- Catches coolant that drips from finished parts on a conveyor inside a tower. It must come out for emptying without tools.
- Datum: deck surface, the tower's centreline (y), and the rear edge of the front post feet (x).
- The belt above is closed and 500 mm wide, and its rails' undersides, at y 255 to 280 on both sides, are 166 mm over the deck.
- Post feet stand on the deck at both ends, 739 mm apart in x, and leave y −203 to +203 free between them. The way out is to the rear.
- A cable grommet 78 mm across is centred at x 553, y 236.
- Contents: a few litres of water-based coolant with fine chips.
- Yearly need: 150.

A loose tray answers the emptying: it rests on the deck and slides out to the rear. That path sets the width. Between the feet 406 mm are free, and the grommet's edge is at y 197, so the tray is 380 mm wide and passes both. Its length is 690 mm of the 739 mm available.

The cost is coverage. The belt is closed and 500 mm wide, so what drips from the parts runs off at its edges, 60 mm outside the tray on each side, and would land on the deck. By itself the tray misses most of the coolant, and catches only what falls from the belt's underside within its own width. The conveyor's designer is therefore asked for a drip sheet under each edge of the belt, 670 mm long, which stops 10 mm short of the tray at both ends. It is screwed to the rail's underside, drops 20 mm at the rail's inner edge to clear the belt's return run, which sags, and from there falls inward to y 170. Its lower edge is then 18 mm inside the tray's wall and 100 mm over the deck, so the tray, 30 mm high, still slides out.

It is laser cut from 2 mm DC01 and folded up 30 mm on all four sides, which also stiffens it for carrying; then it is powder coated. Filled 10 mm deep it holds about 2.6 litres. Folded only, it would leak empty: the folds leave a hole about 6 mm wide at the foot of each corner, and a slit of 0.4 mm above it. So all four corners are welded shut before the coating, with filler over a copper backing, and ground to the shape of the bends.

The model, in CadQuery:

```python
"""Drip tray. z = 0 is the deck's surface and y = 0 the tower's centreline; the rear edge of the front post feet is at x = 1307."""

import cadquery as cq

SHEET = 2
MIDDLE = (1675, 0, 0)

room = (
    cq.Workplane("XY", origin=MIDDLE)
    .workplane(offset=SHEET)
    .rect(690 - 2 * SHEET, 380 - 2 * SHEET)
    .extrude(31 - SHEET)
    .faces("<Z")
    .edges()
    .fillet(4)
)

tray = (
    cq.Workplane("XY", origin=MIDDLE)
    .rect(690, 380)
    .extrude(30)
    .faces("<Z")
    .edges()
    .fillet(SHEET + 4)
    .cut(room)
)

result = tray
```
